Job: take torque from a spur gear and drive the crown gear on a vehicle's wheel axle, at right angles. Heights are along the shaft from the point where the two axes meet.

- Crown gear: 43 teeth, outer module 3, right-hand spiral of 35°, toothed from 47 mm to 65 mm cone distance. Ratio 43:7.
- Two tapered bearings 20 × 42 × 15, at 71–86 and 100–115, the inner rings' backs outward, with a spacer between. Preload is set from the top, by a 0.2 mm shim between the spacer and the upper bearing. A second 0.2 mm shim, between the shaft's collar and the lower bearing, sets the bevel mesh.
- The shaft enters from below through a Ø36 passage.
- Spur gear: Ø20 bore, 6 mm key, from 115 to 137; a thin M16 × 1.5 nut on top.
- Torque 17 N m at 860 rpm; 56 N m when the brake locks.
- Gear oil, shock loads, both directions.
- 400 pieces a year.

Seven teeth leave a small pinion, so teeth and shaft are one piece. It hangs below its bearings, and the thin place is just behind the teeth. There the cutter needs a way out, so the neck can be no thicker than the tooth roots: Ø16, against 16.3 at the heel.

Under the brake, 56 N m at a mean radius of 9 mm is 6.2 kN. On a lever of 12.6 mm that bends the neck with 78 N m. In the worse direction the teeth also push the pinion aside with 3.6 kN and pull it toward the apex with 3.8 kN, which bends the neck with another 79 N m, square to the first. Together that is 111 N m, about 280 MPa. With the pull and the torque it comes to 320 MPa, and the core yields at some 590 MPa, so the neck holds. I round both its corners with R1.5.

The teeth are left-handed to match, and their flanks fall away by 0.03 mm toward the ends, so the load stays off the edges when the shaft bends. The blank is turned from 16MnCr5, the gaps are milled, and the piece is case hardened and ground on its seats.

A Ø27 collar stops the lower bearing through its shim, and that bearing's seat is 0.01 mm over size for a press fit. The upper seat is 0.01 mm under size, so that bearing slides as the nut clamps it down on the spacer's shim, which sets the preload.

The lower seat and the collar's face are both ground. In a plain corner the grinding wheel would leave a radius of a few tenths, and the shim, whose bore clears the seat by only 0.05 mm, would ride up on it. So the corner has an undercut, DIN 509 F 0.6 × 0.3, turned before hardening. Outside it the shim still lies on a ring 1.7 mm wide. At the undercut's upper end the lever has grown to 17.9 mm and the brake's bending to 148 N m, but on Ø19.4 that is about 210 MPa, less than in the neck.

The model, in build123d:

```python
"""Bevel pinion. Its origin is the cones' apex; the key and the middle of a tooth stand on +x."""

from math import acos, asin, atan, atan2, cos, hypot, log, pi, radians, sin, tan
from build123d import *

SLIP = 0.03
K5 = 0.01
G5 = 0.01
KEYS = {5: (5, 3, 2.3), 6: (6, 3.5, 2.8), 10: (8, 5, 3.3)}  # DIN 6885 by width: height, depth in the shaft and in the hub
PINION_BEARING = (20, 42, 15)
SHIM_T = 0.2
BEVEL_MODULE, BEVEL_TEETH, CROWN_TEETH = 3, 7, 43  # a spiral pair, milled and polished where a gear shop would generate and lap it
SPIRAL, BEVEL_PRESSURE, ROOT_ROUND = 35, 25, 0.4  # the spiral angle, the transverse pressure angle, and the height of the round root in modules
BEVEL_FORM = {BEVEL_TEETH: (1.15, 0.75, 1.95), CROWN_TEETH: (0.4, 1.35, 1.12)}  # addendum, dedendum and thickness, in modules
HAND, CROWNING = {BEVEL_TEETH: -1, CROWN_TEETH: 1}, {BEVEL_TEETH: 0.03, CROWN_TEETH: 0}  # the left-hand pinion's flanks fall away toward toe and heel
CONE_DISTANCE = BEVEL_MODULE * hypot(BEVEL_TEETH, CROWN_TEETH) / 2
TOE, HEEL = 47, 64
MID_FACE, GAP_ENDS = (TOE + CONE_DISTANCE) / 2, (TOE - 3, CONE_DISTANCE + 1.5)
LOWER_SEAT, PINION_SHOULDER = 71, 14
UPPER_SEAT = LOWER_SEAT + PINION_BEARING[2] + PINION_SHOULDER
SPUR_Z = UPPER_SEAT + PINION_BEARING[2]
SPUR_NUT_Z = 22
SPUR_KEY = (6, 18)
X = Vector(1, 0, 0)
Z = Vector(0, 0, 1)


def corners(profile):
    """(radius, z) round a turned section that is given as (diameter, z) or (diameter, z, chamfer)."""
    points, out = [Vector(p[0] / 2, p[1]) for p in profile], []
    for k, p in enumerate(points):
        if len(profile[k]) == 2:
            out.append(p)
        else:
            out += [p + (points[j % len(points)] - p).normalized() * profile[k][2] for j in (k - 1, k + 1)]
    return [(p.X, p.Y) for p in out]


def half_section(profile):
    return Face(Wire.make_polygon([(r, 0, z) for r, z in corners(profile)]))


def ring_profile(bore, outside, length, edge=0):
    profile = [(bore, 0), (outside, 0), (outside, length), (bore, length)]
    return [(*p, edge) if edge and p[0] else p for p in profile]


def keyseat(shaft_d, key, z):
    """For a DIN 6885 key on the +x side of a shaft."""
    width, length = key
    seat = Plane((shaft_d / 2 - KEYS[width][1], 0, z), x_dir=Z, z_dir=X) * Face(Wire(slot_edges(length, width)))
    extrude(seat, width, dir=X, mode=Mode.SUBTRACT)


def slot_edges(length, width):
    a, r = (length - width) / 2, width / 2
    return [Edge.make_line((-a, -r), (a, -r)), Edge.make_three_point_arc((a, -r), (a + r, 0), (a, r)),
            Edge.make_line((a, r), (-a, r)), Edge.make_three_point_arc((-a, r), (-a - r, 0), (-a, -r))]


def bevel_cones(teeth):
    """Pitch, tip and root cone of one of the bevel pair, in radians from its axis."""
    pitch = atan2(teeth, BEVEL_TEETH + CROWN_TEETH - teeth)
    addendum, dedendum, _ = (v * BEVEL_MODULE / CONE_DISTANCE for v in BEVEL_FORM[teeth])
    return pitch, pitch + atan(addendum), pitch - atan(dedendum)


def spiral_turn(teeth, distance):
    """How far the teeth have wound about the axis at that distance from the apex, in radians from mid-face."""
    return HAND[teeth] * tan(radians(SPIRAL)) * log(distance / MID_FACE) / sin(bevel_cones(teeth)[0])


def bevel_point(teeth, side, cone, distance):
    """On a flank (side 1 or -1) or in the middle (0) of the gap that crosses +x at mid-face: a spherical involute."""
    pitch = bevel_cones(teeth)[0]
    base = asin(sin(pitch) * cos(radians(BEVEL_PRESSURE)))
    involute = lambda c: (s := acos(min(cos(c) / cos(base), 1))) / sin(base) - atan(tan(s) / sin(base))
    relief = CROWNING[teeth] * ((distance - MID_FACE) / (MID_FACE - TOE)) ** 2 / (distance * sin(pitch))
    turn = spiral_turn(teeth, distance) + side * ((pi - BEVEL_FORM[teeth][2]) / teeth + involute(cone) - involute(pitch) + relief)
    return Vector(sin(cone) * cos(turn), sin(cone) * sin(turn), cos(cone)) * distance


def bevel_foot(teeth):
    """The cone on which the flanks run into the round root."""
    return bevel_cones(teeth)[2] + ROOT_ROUND * BEVEL_MODULE / CONE_DISTANCE


def bevel_gap(teeth, distance):
    """The section of one tooth gap, square to the pitch line at that distance from the apex."""
    pitch, tip, root = bevel_cones(teeth)
    line, foot, over = bevel_point(teeth, 0, pitch, distance) / distance, bevel_foot(teeth), tip + 0.003

    def at(side, cone):
        reach = distance
        for _ in range(8):  # along the spiral into the section's plane
            reach *= distance / bevel_point(teeth, side, cone, reach).dot(line)
        return bevel_point(teeth, side, cone, reach)
    left, right = ([at(side, foot + (over - foot) * k / 8) for k in range(9)] for side in (1, -1))
    crest, knots = at(0, over + 0.012), list(range(9))
    return Face(Wire([Edge.make_spline(left, parameters=knots), Edge.make_line(left[-1], crest), Edge.make_line(crest, right[-1]),
                      Edge.make_spline(right[::-1], parameters=knots), Edge.make_three_point_arc(right[0], at(0, root), left[0])]))


def bevel_gap_solid(teeth):
    first, last = GAP_ENDS
    with BuildPart() as gap:
        loft([bevel_gap(teeth, first + (last - first) * k / 8) for k in range(9)])
    return gap.part


NUT_Z, NUT_THREAD = SPUR_Z + SPUR_NUT_Z, (16, 1.5)
SPUR_KEY_AT, BEVEL_END = SPUR_Z + SPUR_KEY[1] / 2 + 0.5, NUT_Z + 8.5
TIP_SLOPE = tan(bevel_cones(BEVEL_TEETH)[1])
NECK_D, NECK_R, COLLAR_D, COLLAR_Z = 16, 1.5, 27, LOWER_SEAT - 3  # the neck carries the overhung teeth, so both its corners are rounded
SHIM_FACE, UNDERCUT_L, UNDERCUT_R = LOWER_SEAT - SHIM_T, 2.5, 0.6
UNDERCUT_D = PINION_BEARING[0] + K5 - 2 * 0.3
UNDERCUT = [(UNDERCUT_D + 2 * 2.1, SHIM_FACE), (UNDERCUT_D, SHIM_FACE - 2.1 * tan(radians(8))),
            (UNDERCUT_D, SHIM_FACE + UNDERCUT_L - 0.3 / tan(radians(15)))]  # DIN 509 F 0.6 x 0.3: seat and collar are ground, and the shim lies flat
PINION_SEATS = [(PINION_BEARING[0] + K5, SHIM_FACE + UNDERCUT_L, UPPER_SEAT - PINION_SHOULDER), (PINION_BEARING[0] - G5, UPPER_SEAT - PINION_SHOULDER, SPUR_Z - 1),
                (PINION_BEARING[0] - SLIP, SPUR_Z - 1, NUT_Z - 2)]  # diameter, from and to: the lower cone is pressed on, the upper cone and the spur gear slide
BEVEL_PINION = [(0, TOE), (2 * TOE * TIP_SLOPE, TOE), (2 * HEEL * TIP_SLOPE, HEEL), (NECK_D, HEEL), (NECK_D, COLLAR_Z), (COLLAR_D, COLLAR_Z), (COLLAR_D, SHIM_FACE), *UNDERCUT,
                *[(d, z) for d, *ends in PINION_SEATS for z in ends][:-1], (*PINION_SEATS[-1][::2], 0.5),
                (NUT_THREAD[0], NUT_Z - 2), (NUT_THREAD[0], BEVEL_END, 1), (0, BEVEL_END)]
NUT_RELIEF = (13.7, NUT_Z - 2, NUT_Z + 0.5)

with BuildPart() as pinion:
    revolve(half_section(BEVEL_PINION), Axis.Z)
    neck = pinion.edges().filter_by(GeomType.CIRCLE).filter_by_position(Axis.Z, HEEL, COLLAR_Z).sort_by(SortBy.RADIUS)[:2]
    fillet(neck, NECK_R)
    corner = pinion.edges().filter_by(GeomType.CIRCLE).filter_by_position(Axis.Z, UNDERCUT[1][1] - 0.1, UNDERCUT[1][1] + 0.1)
    fillet(corner, UNDERCUT_R)
    revolve(Pos(0, 0, NUT_RELIEF[1]) * half_section(ring_profile(NUT_RELIEF[0], NUT_THREAD[0] + 1, NUT_RELIEF[2] - NUT_RELIEF[1])), Axis.Z, mode=Mode.SUBTRACT)
    with PolarLocations(0, BEVEL_TEETH, 180 / BEVEL_TEETH):
        add(bevel_gap_solid(BEVEL_TEETH), mode=Mode.SUBTRACT)
    keyseat(PINION_BEARING[0], SPUR_KEY, SPUR_KEY_AT)

result = pinion.part
```
